Design the bracket that holds a side camera on a robot's flat steel side frame. The frame has two M3 threads, 20 mm apart. Take a line on the frame's outer face, square to that pair and midway between them, as the base line of view. The middle of the camera's back must sit 37 mm behind the threads along this line and 20 mm off the frame, and the camera must look 40° outward from it. The camera weighs 70 g, is 90 by 25 mm, and has two M3 threads in its back, 45 mm apart and parallel to the frame's pair. One camera sits on each side of the robot, which makes 6,000 brackets a year.

Two flat faces at a fixed angle are all this needs, so it is a single bend in 2 mm zinced steel. To look 40° outward from a line along the frame, the camera's plate has to be bent 50° out of the foot's plane.

The foot is 30 mm long and lies flat on the frame, with two 3.4 mm holes 20 mm apart. The plate carries two more holes at 45 mm. Both are 60 mm wide, which leaves metal outside the wider pair; the camera may overhang, since its screws are near its middle.

I keep the bracket symmetric about its centre line, so the same piece fits left and right and the shop keeps one part instead of two. The camera goes on first, with its screws from behind, and the foot is then screwed to the frame from outside.

The model, in build123d:

```python
"""Camera angle. The origin lies on the frame's outer face, on the base line of view, 8 mm behind the two threads; y points off the frame, and z forward along the base line."""

import math
from build123d import *

X, Y, Z = Vector(1, 0, 0), Vector(0, 1, 0), Vector(0, 0, 1)
CUT = Mode.SUBTRACT
SIDES = (1, -1)  # left, right
SIDE_CANT, SIDE_CAMERA = 40, (20, -29)  # the camera looks outward by this angle; y and z of the middle of its back, 37 behind the threads
THIN = 2
SHEET = 3


def at_x(x):
    """Sketch plane with u = y and v = z."""
    return Plane.YZ.offset(x)


def spot(plane, u=0.0, v=0.0, w=0.0):
    return plane.from_local_coords((u, v, w))


def grid(u, v=0.0):
    return [(a * u / 2, b * v / 2) for a in SIDES for b in (SIDES if v else (0,))]


CANTED = Plane((0, *SIDE_CAMERA), X, Z.rotate(Axis.X, -SIDE_CANT))  # a side camera on its mount
ANGLE_HOLES = [(u, THIN, 8) for u in (-10, 10)]
CAMERA_HOLES = grid(45)


def rounded(corners, plane=Plane.XY, grow=0.0):
    """A polygon of (u, v) or (u, v, radius) corners on a plane, grown all round."""
    spots = [Vector(c[0], c[1]) for c in corners]
    hand = math.copysign(1, sum(a.cross(b).Z for a, b in zip(spots, spots[1:] + spots[:1])))
    turns = []
    for k, corner in enumerate(corners):
        a, b = (spots[k] - spots[k - 1]).normalized(), (spots[(k + 1) % len(spots)] - spots[k]).normalized()
        tip = spots[k] + Vector(a.Y + b.Y, -a.X - b.X) * (hand * grow / (1 + a.dot(b)))
        radius = max(corner[2] + grow * hand * math.copysign(1, a.cross(b).Z), 0.5) if corner[2:] and corner[2] else 0
        half = math.acos(max(-1, min(1, a.dot(b)))) / 2
        lead = radius * math.tan(half)
        turns.append((tip - a * lead, tip + (b - a).normalized() * radius * (1 / math.cos(half) - 1), tip + b * lead) if radius else (tip,))
    edges = []
    for turn, after in zip(turns, turns[1:] + turns[:1]):
        edges += [Edge.make_three_point_arc(*turn)] if turn[1:] else []
        edges += [Edge.make_line(turn[-1], after[0])] if (turn[-1] - after[0]).length > 1e-5 else []
    return plane * Face(Wire(edges))


def rod(at, way, d, length, draft=0.0):
    """A cylinder from a point along a direction; with draft it widens on its way."""
    plane = Plane(Vector(at), z_dir=way)
    if draft:
        return Solid.make_cone(d / 2, d / 2 + length * math.tan(math.radians(draft)), length, plane)
    return Solid.make_cylinder(d / 2, length, plane)


def strip(line, t, plane, radius=0):
    """The section of a bent sheet, from the corners of its middle line."""
    spots, radius = [Vector(p) for p in line], radius or (t if t < SHEET else math.ceil(1.25 * t))
    ways = [(b - a).normalized() for a, b in zip(spots, spots[1:])]
    sides = []
    for s in SIDES:
        side = []
        for p, a, b in zip(spots, ways[:1] + ways, ways + ways[-1:]):
            corner, turn = p + Z.cross(a + b) * (s * t / 2 / (1 + a.dot(b))), a.cross(b).Z * s
            side.append((corner.X, corner.Y, 0 if abs(turn) < 1e-9 else radius + t * (turn < 0)))
        sides += side[::s]
    return rounded(sides, plane)


back = CANTED.offset(-THIN / 2)
tip, knee = spot(back, 0, 10), spot(back, 0, (THIN / 2 - back.origin.Y) / back.y_dir.Y)
with BuildPart() as angle:
    extrude(strip([(tip.Y, tip.Z), (knee.Y, knee.Z), (knee.Y, knee.Z + 30)], THIN, at_x(-30)), 60, X)
    add([rod(spot(CANTED, u, v, 1), -CANTED.z_dir, 3.4, 4) for u, v in CAMERA_HOLES], mode=CUT)
    add([rod(at, -Y, 3.4, THIN) for at in ANGLE_HOLES], mode=CUT)

result = angle.part
```
